Twelve filled paste pots, 21 kg together, stand on this part inside a canopy above a dispensing machine. The canopy's welded skin has its inner faces at x = ±466 and, in front, at y = 2, with inner corners of 18 mm radius; the back sheet's inner face is at y = 466. All are measured from the middle of the canopy's front, y to the rear. A rack that keeps the pots in place, a sheet channel 896 mm long and 50 mm high, is welded on with its two flanges at y = 108 and 392. A bundle of twelve paste tubes, 13 mm wide in x and 41 mm in y, drops through at x = −435, y = 423. Spilt paste has to be wiped up from time to time, and 120 a year are needed.

The pots only need a flat surface. I use 2 mm DC01 sheet, laser-cut without bends, welded into the skin and powder coated with it, so paste can be wiped off a smooth face.

The outline fills the skin: 932 x 464 mm, with 18 mm radii at the two front corners and square ones at the back sheet.

The rack stiffens the sheet lengthwise, so it spans only the 284 mm between the flanges. There the pots press with 206 N / (0.896 × 0.284 m²) = 810 Pa. For a strip hinged at the flanges, 0.013 × 810 × 0.284⁴ / 154 N m gives a sag of about 0.4 mm. That is harmless under pots, so no further ribs are needed.

The opening for the tubes is 26 x 54 mm, centred on the bundle. It leaves 6.5 mm on every side, so the tubes don't rub on the edge, and a single tube can be drawn out past the others. Its corners have a 6 mm radius.

The part in CadQuery (millimetres):

```python
"""Canopy floor."""

import cadquery as cq

WIDTH = 1000
CORNER_R = 20
SHEET = 2
FIN_T = 30
BETWEEN_FINS = WIDTH - 2 * FIN_T
CANOPY_GAP = 2  # on each side, between the canopy and the upright fin that carries it
CANOPY_W = BETWEEN_FINS - 2 * CANOPY_GAP
CANOPY_D = 468
COMB_REACH = 43
PASTE_DROP_X = -435

x, rear, radius = CANOPY_W / 2 - SHEET, CANOPY_D - SHEET, CORNER_R - SHEET

# way for the paste tubes
paste_drop = (
    cq.Workplane("XY", origin=(PASTE_DROP_X, rear - COMB_REACH, 0))
    .rect(26, 54)
    .extrude(SHEET)
    .edges("|Z")
    .fillet(6)
)

floor = (
    cq.Workplane("XY", origin=(0, SHEET, 0))
    .box(2 * x, rear - SHEET, SHEET, centered=(True, False, False))
    .edges("|Z and <Y")
    .fillet(radius)
    .cut(paste_drop)
)

result = floor
```
